Please design the top of a quadcopter motor's rotor. It links the steel magnet ring to the shaft, seats the propeller and lets cooling air through. Heights are in mm above the motor's foot.

- Shaft: 6.04 diameter from 26.3 to 29.7, on a 7.8 collar below.
- Steel ring: 37 outside, 34 bore, top at 25.5.
- In the ring: 14 magnets, each 19 degrees wide, radius 15.75 to 16.95, top at 23.5. They need even spacing without a separate jig.
- Stator, fixed: radius 15.5, top at 23.5. Its coils rise to 25.9 between radii 9.6 and 14.
- Propeller hub: 17 diameter, seated at 30.

It passes 0.9 N m at up to 14,500 rpm, with 45 N of thrust above it. The rotor must run true and light, and survive knocks. Quantity: 8,000 a year.

Shaft bore and ring spigot set how true the rotor runs, so both are turned in one chucking from 7075-T6 bar. Windows and magnet spacers are milled, then the cap is anodised.

The bore is 6.02 mm, measured after anodising, a 0.02 mm press on the shaft. It stresses the metal round the bore to about 255 MPa and holds 2 N m at a friction of 0.1. A 6.00 mm bore would be too tight: its 0.04 mm press would take about 510 MPa, and 7075-T6 yields at 500. The spigot is 34.08 mm, a 0.08 mm press in the ring, whose top meets a 37 mm shoulder.

Six windows leave spokes 2.2 mm wide. At 0.9 N m each spoke takes about 9 N sideways over 7 mm, which stays below 60 MPa. The crown slopes from the 17 mm propeller seat to the rim, so metal is thickest near the shaft.

The underside is relieved by 0.7 mm between radii 9 and 15 mm, which leaves 1.1 mm over the coils. At the spigot's foot, fourteen notches of 19.5 degrees leave ribs between them. The ribs space the 19 degree magnets and pass 0.65 mm outside the stator.

The part in build123d (millimetres):

```python
"""Bell cap."""

import math
from build123d import *

CUT_R = 1.3  # the windows' corners are 0.1 larger
BELL_D = 37
STATOR_H = 15
Z_STATOR = 8.5
Z_STATOR_TOP = Z_STATOR + STATOR_H
POLES = 14
SHAFT_D, SHAFT_PRESS = 6.04, 0.02  # the bore is measured after anodising
LEAD_IN = 0.3
RING_BORE = 34
Z_RING_TOP = 25.5
RING_PRESS = 0.08
SPIGOT_BORE, RIB_H, NOTCH_SPAN = 32.3, 1.5, 19.5
Z_CAP_UNDER, Z_CAP_RIM, Z_SEAT, SEAT_D, RIM_CHAMFER = 26.3, 27.8, 30, 17, 0.5
SPOKES, SPOKE_W, WINDOW_IN_R, WINDOW_OUT_R, WINDOW_TURN, WINDOW_CHAMFER = 6, 2.2, 9.5, 16.6, -13, 0.35
Z_WINDOW = Z_CAP_UNDER - 0.1  # the windows end on a ledge of the spigot's wall
COIL_RELIEF, COIL_RELIEF_H = (9, 15), 0.7  # between these radii the spokes stand 1.1 above the end turns


def polar(r, angle):
    return r * math.cos(math.radians(angle)), r * math.sin(math.radians(angle))


def section(points):
    """The half section (radius, z) of a round piece."""
    with BuildSketch(Plane.XZ) as sketch:
        Polygon(*points, align=None)
    return sketch.sketch


def cap_window():
    """One cooling window, about +x."""
    apex = SPOKE_W / 2 / math.sin(math.pi / SPOKES)
    far = polar(BELL_D, 180 / SPOKES)
    with BuildSketch() as window:
        Polygon((apex, 0), (apex + far[0], -far[1]), (apex + far[0], far[1]), align=None)
        Circle(WINDOW_OUT_R, mode=Mode.INTERSECT)
        Rectangle(2 * WINDOW_IN_R, BELL_D, mode=Mode.SUBTRACT)
        fillet(window.vertices(), CUT_R + 0.1)
    return window.sketch


bore, spigot, outer, c = (SHAFT_D - SHAFT_PRESS) / 2, (RING_BORE + RING_PRESS) / 2, BELL_D / 2, LEAD_IN
foot, (relief_in, relief_out), roof = Z_STATOR_TOP - RIB_H, COIL_RELIEF, Z_CAP_UNDER + COIL_RELIEF_H
with BuildPart() as cap:
    revolve(section([(bore, Z_SEAT), (SEAT_D / 2, Z_SEAT), (outer - RIM_CHAMFER, Z_CAP_RIM), (outer, Z_CAP_RIM - RIM_CHAMFER), (outer, Z_RING_TOP),
                     (spigot, Z_RING_TOP), (spigot, foot + c), (spigot - c, foot), (SPIGOT_BORE / 2, foot), (SPIGOT_BORE / 2, Z_CAP_UNDER),
                     (relief_out, Z_CAP_UNDER), (relief_out, roof), (relief_in, roof), (relief_in, Z_CAP_UNDER),
                     (bore + c, Z_CAP_UNDER), (bore, Z_CAP_UNDER + c)]), Axis.Z)
    with BuildSketch(Plane.XY.offset(Z_WINDOW)):
        with PolarLocations(0, SPOKES, WINDOW_TURN):
            add(cap_window())
    extrude(amount=Z_SEAT - Z_WINDOW, mode=Mode.SUBTRACT)
    crown = cap.faces().filter_by(GeomType.CONE).sort_by(SortBy.AREA)[-1]
    chamfer([edge for wire in crown.inner_wires() if len(wire.edges()) > 2 for edge in wire.edges()], WINDOW_CHAMFER)
    with BuildSketch(Plane.XY.offset(foot)):  # the ribs that are left space the magnets
        with PolarLocations(0, POLES):
            Polygon(*[polar(r, a * NOTCH_SPAN / 2) for r, a in ((WINDOW_IN_R, -1), (BELL_D, -1), (BELL_D, 1), (WINDOW_IN_R, 1))], align=None)
    extrude(amount=RIB_H, mode=Mode.SUBTRACT)

result = cap.part
```
